When an X-ray table stands upright, the patient's feet rest on a board, and this shoe holds the board's rear side to the tabletop while still letting it slide to other positions. From the tabletop's upper face and side edge, the side slot's mouth lies 8 to 16 mm down and widens to 5 to 19 mm down between 5 and 11 mm in; latch holes of 6.6 mm sit 12 mm down, 215 mm apart, the last one 190 mm from the tabletop's end, for a plunger with M10 thread and 6 mm pin. The tabletop slides lengthwise, with 0.2 mm of side play, past a steel bar whose top is 28 mm down and whose flank is flush with the tabletop's edge. The board has M6 threads 30, 50, 70 and 90 mm in from the edge, its brace has two more 90 mm in, 24 and 56 mm beyond the board's middle plane, and the tabletop ends 16 mm before that plane. Half of 2,300 N acts along the table, up to 150 mm above it; build 250 a year.

The shoe needs the same hook along its whole length, so it is an extrusion in 6063-T6, sawn and drilled in a jig. Its upper leg lies on the tabletop, its side leg hangs over the edge, and a T-shaped tongue fills the slot with 0.3 mm of play on each face.

The side leg reaches 30 mm down, 2 mm past the top of the steel bar. The play of shoe and tabletop adds up to 0.5 mm, so a straight leg, 0.3 mm from the bar's flank, could rub on the bar or catch its end. From 25 mm down to its lower end, the leg's inner face therefore steps back to 2 mm from the tabletop's edge, which leaves at least 1.5 mm beside the bar.

Length comes from the tipping moment. The latch pin holds 12 mm below the tabletop's face, so 1,150 N at 162 mm gives 186 N m, which tries to lift the end far from the board. At 383 mm the shoe overlaps the tabletop by 285 mm. With pressure that grows evenly toward both ends, the forces act 190 mm apart, so the slot holds that end down with roughly 1 kN.

The latch pin takes the push along the table: 1,150 N on a 6 mm pin is 41 MPa. A 6.2 mm bore guides it right up to the rail. Six M6 screws enter from below with countersunk heads, so nothing scrapes the tabletop as the shoe slides.

CAD program (OpenSCAD, mm):

```openscad
/*
Rear shoe.

Laid out with the tabletop's upper face at z = 500, its rear edge at x = -400 and its end at y = 1050; the finished solid is then moved so that its middle is the origin.
*/

$fn = 96;
eps = 0.1;

PITCH = 1.5;      // M10, ISO metric coarse
CLEARANCE = 6.6;  // M6

TOP_X = 400;
TOP_Z = 500;
LATCH_Z = 488;
CLAMP_TOP = 514;
T_HEAD = [
    [TOP_X + 0.3, TOP_Z + 0.2], [TOP_X + 0.3, 491.7],
    [394.7, 491.7], [394.7, 494.7], [389.3, 494.7],
    [389.3, 481.3], [394.7, 481.3], [394.7, 484.3],
    [TOP_X + 0.3, 484.3]
];
SHOE_X = [296, 412];
SHOE_Y = [765, 1148];
SHOE_LOW = 470;
STEP_X = TOP_X + 2;  // from here down the side leg stands back from the steel bar
STEP_Z = 475;
BOARD_Y = [1060, 1072];
LATCH_Y = 4 * 215;
BRACE_X = [304, 316];
BOARD_FOOT_SCREWS = [for (x = [310, 330, 350, 370]) [x, (BOARD_Y[0] + BOARD_Y[1]) / 2, TOP_Z + 0.2]];
BRACE_SCREWS = [for (y = [1090, 1122]) [(BRACE_X[0] + BRACE_X[1]) / 2, y, TOP_Z + 0.2]];
HOME = [-354, 956, 492];  // middle of the shoe as laid out

// A quarter circle about c, counterclockwise from the angle start.
function arc(c, r, start, n = 24) =
    [for (k = [0:n]) c + r * [cos(start + 90 * k / n), sin(start + 90 * k / n)]];

// Clearance hole along z, countersunk at its start.
module clear(d, length) {
    radius = CLEARANCE / 2;
    rim = 1.12 * d + 0.05;
    rotate_extrude()
        polygon([
            [0, -eps], [rim, -eps], [rim, 0], [radius, rim - radius],
            [radius, length + 12], [0, length + 12]
        ]);
}

module tap_blind(d, length) {
    core = (d - PITCH) / 2;
    deep = length + ceil(2 * PITCH);
    floor_z = deep + ceil(2 * PITCH);
    rotate_extrude()
        polygon([
            [0, -eps], [d / 2, -eps], [d / 2, deep], [core, deep],
            [core, floor_z], [0, floor_z + 0.6 * core]
        ]);
}

// It lies on the side profile and hooks into its slot.
module clamp_section(inner, outer, low) {
    polygon(concat(
        [[inner, TOP_Z + 0.2]],
        T_HEAD,
        [[TOP_X + 0.3, low]],
        arc([outer - 3, low + 3], 3, -90),
        arc([outer - 4, CLAMP_TOP - 4], 4, 0),
        arc([inner + 2, CLAMP_TOP - 2], 2, 90)
    ));
}

// The front one. Only its tongue reaches under the tabletop's face, in the slot, so it slides to every latch hole.
module footboard_shoe() {
    difference() {
        translate([0, SHOE_Y[1], 0])
            rotate([90, 0, 0])
                linear_extrude(SHOE_Y[1] - SHOE_Y[0])
                    clamp_section(SHOE_X[0], SHOE_X[1], SHOE_LOW);

        // passes the bar in spite of all side play
        translate([TOP_X, SHOE_Y[0] - 1, SHOE_LOW - 1])
            cube([STEP_X - TOP_X, SHOE_Y[1] - SHOE_Y[0] + 2, STEP_Z - SHOE_LOW + 1]);

        translate([SHOE_X[1], LATCH_Y, LATCH_Z])
            rotate([0, -90, 0]) {
                tap_blind(10, 9);
                // guides the latch's pin right up to the rail
                translate([0, 0, -eps])
                    cylinder(d = 6.2, h = 24 + eps);
            }

        for (p = concat(BOARD_FOOT_SCREWS, BRACE_SCREWS))
            translate(p)
                clear(6, 30);
    }
}

module rear_shoe() {
    translate(-HOME)
        mirror([1, 0, 0])
            footboard_shoe();
}

rear_shoe();
```
